On top of a sliding saddle, this part carries the drive that moves it along a rack, two limit sensors and a small circuit board; take x from the saddle plate's face and y from the torch axis. The saddle's 25 mm edge offers M8 threads at x = 12.5, y = -165, -75, 15 and 105; the upright gearbox stands at (121, -115) with an 80 pilot and M6 screws on a 100 circle, needs a little play to set the mesh, and its pinion pushes with up to 2.4 kN along y. The rack's top lies 41 mm below the gearbox's face, sensors at (170, -173) and (170, 130) must end at x = 190, 4 mm from their flags, with M4 screws 20 apart, and the board at (114, 40) has M3 spacers 90 x 60 apart and a cover on M4 screws 120 apart. We build 30 a year.

It rides on the saddle, so weight counts, and it is made of 20 mm 6061 plate, milled and drilled.

The thickness gives the gearbox's M6 screws 10 mm of thread and still leaves 21 above the rack. The pilot hole is 83, so the pilot never fixes the position; the gearbox shifts in the play of its own flange holes until the mesh is right.

The pinion's 2.4 kN acts where it meets the rack, 133.5 from the M8 row, a twist of 320 N m. Its 20 degree teeth also push it off the rack with 0.87 kN along x, 85 from the row's middle, which adds up to 74 N m. Four screws spread over 270 take both with about 1.5 kN along x at the end one by the gearbox, plus 0.6 kN of direct push along y.

The outer edge lies at x = 190, flush with the sensors' ends, which protects them without closing the 4 mm gap. Sensor, board and cover threads are blind.

The part in build123d (millimetres):

```python
"""Saddle deck."""

import math
from itertools import product as grid
from build123d import *

def span(size, middle=0):
    return middle - size / 2, middle + size / 2


def corners(a, b):
    """The four points of a rectangular hole pattern."""
    return list(grid(span(a), span(b)))


def circle(d, count, start=0):
    """The points of a bolt circle."""
    turns = [math.radians(start + 360 * k / count) for k in range(count)]
    return [(d / 2 * math.cos(turn), d / 2 * math.sin(turn)) for turn in turns]


def row(count, pitch, middle=0):
    return [middle + pitch * (k - (count - 1) / 2) for k in range(count)]


def shifted(points, u, v):
    return [(a + u, b + v) for a, b in points]


UP = (0, 0, 1)
EAST = (1, 0, 0)
NORTH = (0, 1, 0)
CLEAR = {3: 3.4, 4: 4.5, 5: 5.5, 6: 6.6, 8: 9, 10: 11, 12: 13.5, 16: 17.5, 20: 22}
GUIDE = {25: (23, 22, 6, 9, (84, 48, 40), 35, 8), 30: (28, 26, 8, 12, (97, 60, 45), 40, 10), 35: (34, 29, 8, 12, (112, 70, 55), 50, 12)}  # rail width, height, screw, counterbore depth; block, its hole square and thread depth
GEARBOX = {2: (80, 80, 100, 6, 20, 100, 80, 20), 3: (115, 110, 130, 8, 25, 150, 130, 25)}  # module: body, pilot, bolt circle, screw, shaft, length, servo flange, its plate
PINION_TEETH = {2: 25, 3: 30}
SWITCH = (40, 18, 12)
SWITCH_HOLES = span(20)
Y_MIDDLE = 297
BRIDGE = (200, 250, 10)
X_PAD = (50, 16)
X_RACK_X = 262
X_RACK_Y = -115
X_SEAT = Y_MIDDLE - BRIDGE[0] / 2 - X_PAD[1]
SADDLE_T = 25
SADDLE_Y = (-185, 270)
DECK_T = 20
DECK_BOLTS = row(4, 90, -30)
SADDLE_X = X_SEAT - GUIDE[25][4][2] - SADDLE_T
DECK, X_SWITCHES = (190, 150), (-173, 130)  # the deck's depth and far edge
X_SWITCH_X = SADDLE_X + DECK[0] - SWITCH[0] / 2
BOARD_AT = (230, 40)
BOARD_HOLES = corners(90, 60)


def across(axis, level):
    """The sketch plane across an axis: (y, z) for X, (x, z) for Y, (x, y) for Z."""
    return {"X": Plane.YZ.offset(level), "Y": Plane.XZ.offset(-level), "Z": Plane.XY.offset(level)}[axis]


def pull(sketch, axis, reach, mode=Mode.ADD):
    extrude(sketch, reach[1] - reach[0], dir={"X": EAST, "Y": NORTH, "Z": UP}[axis], mode=mode)


def boss(axis, reach, d, points=((0, 0),), mode=Mode.ADD):
    with BuildSketch(across(axis, reach[0])) as plan:
        with Locations(*points):
            Circle(d / 2)
    pull(plan.sketch, axis, reach, mode)


def holes(axis, reach, d, points=((0, 0),)):
    boss(axis, reach, d, points, Mode.SUBTRACT)


def prism(axis, reach, outline, radius=0, mode=Mode.ADD):
    """An outline pulled along an axis; a corner (u, v, r) has a radius of its own."""
    with BuildSketch(across(axis, reach[0])) as plan:
        with BuildLine():
            Polyline(*[point[:2] for point in outline], close=True)
        make_face()
        for point in outline:
            if r := point[2] if len(point) > 2 else radius:
                fillet(plan.vertices().sort_by_distance((*point[:2], 0))[0], r)
    pull(plan.sketch, axis, reach, mode)


def pinion_r(module):
    return module * PINION_TEETH[module] / 2


def gearbox_holes(module):
    return circle(GEARBOX[module][2], 4, 45)


def gearbox_seat(reach, module, middle):
    """The holes that a plate needs for this gearbox."""
    holes("Z", reach, GEARBOX[module][1] + 3, [middle])
    holes("Z", reach, GEARBOX[module][3], shifted(gearbox_holes(module), *middle))


board = (BOARD_AT[0] - SADDLE_X, BOARD_AT[1])
with BuildPart() as deck:
    prism("Z", (0, DECK_T), [(0, SADDLE_Y[0]), (DECK[0], SADDLE_Y[0], 8), (*DECK, 8), (0, DECK[1])])
    holes("Z", (DECK_T - 14, DECK_T), 4, shifted(grid(SWITCH_HOLES, X_SWITCHES), X_SWITCH_X - SADDLE_X, 0))
    gearbox_seat((0, DECK_T), 2, (X_RACK_X - pinion_r(2) - SADDLE_X, X_RACK_Y))
    holes("Z", (0, DECK_T), CLEAR[8], [(SADDLE_T / 2, y) for y in DECK_BOLTS])
    holes("Z", (DECK_T - 10, DECK_T), 3, shifted(BOARD_HOLES, *board))
    holes("Z", (DECK_T - 14, DECK_T), 4, shifted([(0, y) for y in span(120)], *board))

result = deck.part
```
